A fixed video camera looks forward out of a drone's wing edge, and this piece holds it so that its tilt can be set and the camera replaced. The camera body is 22 mm wide, 15 mm deep and 22 mm high, with an M2 thread in the middle of each side, a lens in front, and a lead leaving the upper part of its back. The piece sits in a foam pocket 28.1 mm wide and 23 mm long, starting 0.5 mm ahead of the camera's front face and open at the top. Its floor is level with the camera's underside, and the lens lies in a trough that is open above and leaves 0.3 mm below it; a screwdriver can reach only the outer side, through a hole in line with the threads, and the screw heads are 4 mm across and 1.6 mm high. Loads are small, an acceleration of 6 g on a camera of 6 grams, and 1,000 pieces are needed a year.

One side can't be reached with a tool, so the two sides differ. In the inner arm a blind slot, 4.3 mm wide and open at the top, takes the head of a screw already fitted to the camera. That head is the pivot, and it lifts out with the camera. The outer arm has a plain hole for a second screw, which clamps the camera at the chosen tilt.

The pocket is laid out for a camera whose threads are in line with the driver's hole. There it would stand on the floor and couldn't be tilted. Tilted up by 5°, its lower rear edge needs 0.6 mm more room below, and its lower front edge 0.4 mm more ahead. The outer hole and the inner slot therefore sit 0.8 mm above the middle of the driver's hole and 0.5 mm behind it. The screws settle by 0.15 mm in their clearance, which leaves 0.65 mm more below and 0.5 mm more ahead. The outer head, 0.94 mm off the middle, reaches 2.94 mm from it and still passes through the 6 mm hole. That allows 5° upward; downward, the lens meets its trough at about 2°.

The arms are 3 mm thick, which makes the piece 28 mm wide for the 28.1 mm pocket. The outer head therefore sinks into a 1.6 mm counterbore. The inner slot is 1.9 mm deep and leaves 1.1 mm of wall, enough for a load of about 0.4 N.

A back wall joins the arms into a U. It is cut away 14 mm wide in its upper part for the lead.

The outer hole and its counterbore face sideways, so a mould would need a side action; the slot, open at the top, would not. Printing in nylon powder avoids that tool at 1,000 a year.

CAD program (OpenSCAD, mm):

```openscad
// Camera bracket.
// A U in plan, with the middle of the driver's hole on y = z = 0. The outer screw
// clamps the camera; the inner one's head is its pivot, and lifts out of a slot with it.

$fn = 96;
eps = 0.01;

CAMERA = [22, 15, 22];
BRACKET_T = 3;
BRACKET_H = 20;
BRACKET_SINK = 1.6;
PIVOT = [0.5, 0.8];  // behind the middle of the driver's hole and above it, which gives the camera room to tilt

half = CAMERA[0] / 2 + BRACKET_T;
back = CAMERA[1] / 2 + 7.5;

module plan() {
    difference() {
        offset(r = 1) offset(delta = -1)
            translate([-half, -CAMERA[1] / 2])
                square([2 * half, back + CAMERA[1] / 2]);
        translate([-CAMERA[0] / 2, back - BRACKET_T - 40])
            square([CAMERA[0], 40]);
    }
}

// Counterbored hole from z = 0 down
module screw_hole() {
    translate([0, 0, -BRACKET_T - 1])
        cylinder(r = 1.15, h = BRACKET_T + 1 + eps);
    translate([0, 0, -BRACKET_SINK])
        cylinder(r = 2.25, h = BRACKET_SINK + eps);
}

module head_slot() {
    depth = BRACKET_SINK + 0.3;
    translate([-CAMERA[0] / 2 - depth, PIVOT[0], PIVOT[1]])
        rotate([90, 0, 90])
            linear_extrude(depth + eps)
                hull()
                    for (y = [0, BRACKET_H])
                        translate([0, y]) circle(d = 4.3);
}

module camera_bracket() {
    difference() {
        translate([0, 0, -CAMERA[2] / 2])
            linear_extrude(BRACKET_H) plan();
        translate([half, PIVOT[0], PIVOT[1]])
            rotate([0, 90, 0]) screw_hole();
        head_slot();
        // notch for the lead
        translate([-7, back - BRACKET_T - 1, -2])
            cube([14, 2 * BRACKET_T + 2, BRACKET_H]);
    }
}

camera_bracket();
```
